Front wheels of a toy racing car: design the hub that carries the tyre.

The tyre is rubber, 30 mm outside, 7 mm wide and 22.3 mm inside when relaxed. A groove 0.7 mm deep and 2.2 mm wide runs round the middle of its bore. The axle is a cross-section shaft, 4.2 mm over ribs 1.6 mm thick. Both front wheels turn with it.

Along the axle, from the face of the car's side plate, the hub has 7.8 mm before an end cap begins. It must not jam against the plate.

The car weighs about 200 g, so each wheel carries some 0.5 N, plus whatever a child's hand adds. The hub is pushed on by hand and must stay on, and its outer face is on show. We build 20,000 cars a year with two hubs each.

The tyre has to stay on without glue. The rim is 23 mm across, so it stretches the 22.3 mm tyre by 0.7 mm, and a bead 0.7 mm high and 2.2 mm wide fills the tyre's groove and stops it walking off. The rim's ends are eased by 0.3 mm to start the tyre.

The hub is 7 mm wide, like the tyre. That leaves 0.8 mm of the room along the axle. The hub grips the axle, so only the gap between hub and plate is end play: 0.2 mm is left there, and 0.6 mm before the cap. Nothing on the hub sets this gap. Pushed on too far, the hub rubs on the plate and must be drawn back by 0.2 mm.

In ABS, 7 mm of solid disc would sink, so the hub is a dish: a 1.8 mm web, a 1.8 mm rim and a 7.4 mm boss, cored from the inner side. The closed face points outward, where it is seen. Eight 3.2 mm holes pierce the web.

The cross bore is 0.07 mm smaller than the shaft, which holds the hub by friction. It grips along the middle 4.8 mm and opens by 0.6 degrees to both ends, so the two mould cores release. The mould parts on the bead, which the tyre hides.

CAD program (FreeCAD, mm):

```python
"""Small hub."""

import math
import FreeCAD as App
import Part
from FreeCAD import Vector

DRAFT = 1
SLOPE = math.tan(math.radians(DRAFT))
SHAFT, SHAFT_RIB = 4.2, 1.6  # cross section
GRIP = 0.07  # a cross bore is so much smaller than the shaft
BORE_LAND, BORE_DRAFT = 2.4, 0.6
BOSS = 7.4  # round a cross bore
WEB = 1.8
SMALL_HUB = 23
SMALL_WIDTH = 7
BEAD_HEIGHT, BEAD_WIDTH = 0.7, 2.2  # keeps a tyre on its hub
SPOKE_HOLE, SPOKE_CIRCLE = 3.2, 14  # the ring of eight holes in the web
Z = Vector(0, 0, 1)


def turned(profile):
    """A body of revolution about z from its (radius, z) outline."""
    points = [Vector(r, 0, z) for r, z in profile]
    return Part.Face(Part.makePolygon(points + points[:1])).revolve(Vector(), Z, 360)


def cross_bore(low, high, waist=0):
    """Grips the shaft on a straight land to each side of the waist, where the cores meet, and opens from there by their draft."""
    start, stop = max(low, waist - BORE_LAND), min(high, waist + BORE_LAND)
    slope = math.tan(math.radians(BORE_DRAFT))
    levels = [(start, 0), (stop, 0)]  # height, growth to each side
    if start > low:
        levels = [(low, (start - low) * slope)] + levels
    if stop < high:
        levels = levels + [(high, (high - stop) * slope)]

    rib, radius = (SHAFT_RIB - GRIP) / 2, (SHAFT - GRIP) / 2
    points = [Vector(rib + grow, -SHAFT, z) for z, grow in levels]
    points += [Vector(-rib - grow, -SHAFT, z) for z, grow in reversed(levels)]
    slab = Part.Face(Part.makePolygon(points + points[:1])).extrude(Vector(0, 2 * SHAFT, 0))
    ribs = slab.fuse(slab.rotated(Vector(), Z, 90)).removeSplitter()

    # the seam of the round lies between the ribs
    core = turned([(0, low), *[(radius + grow, z) for z, grow in levels], (0, high)])
    return ribs.common(core.rotated(Vector(), Z, 45))


def dished(rim, inner, width):
    """Outline of a wheel that is closed at z = width / 2 and cored from the other side; rim runs from the open side to the closed one."""
    half, lean = width / 2, (width - WEB) * SLOPE
    return [(0, -half), (BOSS / 2, -half), (BOSS / 2 + lean, half - WEB), (inner - lean, half - WEB), (inner, -half), *rim, (0, half)]


def hub_rim(diameter, width):
    r, half, bead = diameter / 2, width / 2, BEAD_WIDTH / 2
    return [(r - 0.3, -half), (r - 0.05, 0.3 - half), (r, -bead), (r + BEAD_HEIGHT, 0.5 - bead), (r + BEAD_HEIGHT, bead - 0.5), (r, bead), (r - 0.05, half - 0.3), (r - 0.3, half)]


profile = dished(hub_rim(SMALL_HUB, SMALL_WIDTH), SMALL_HUB / 2 - WEB, SMALL_WIDTH)
width = SMALL_WIDTH

body, bore = turned(profile), cross_bore(-width / 2, width / 2)
holes = []
for i in range(8):
    angle = math.radians(i * 45)
    centre = Vector(SPOKE_CIRCLE / 2 * math.cos(angle), SPOKE_CIRCLE / 2 * math.sin(angle), -width / 2)
    holes.append(Part.makeCylinder(SPOKE_HOLE / 2, width, centre))
wheel = body.cut(holes).cut(bore).removeSplitter()

result = wheel
Part.show(result)
```
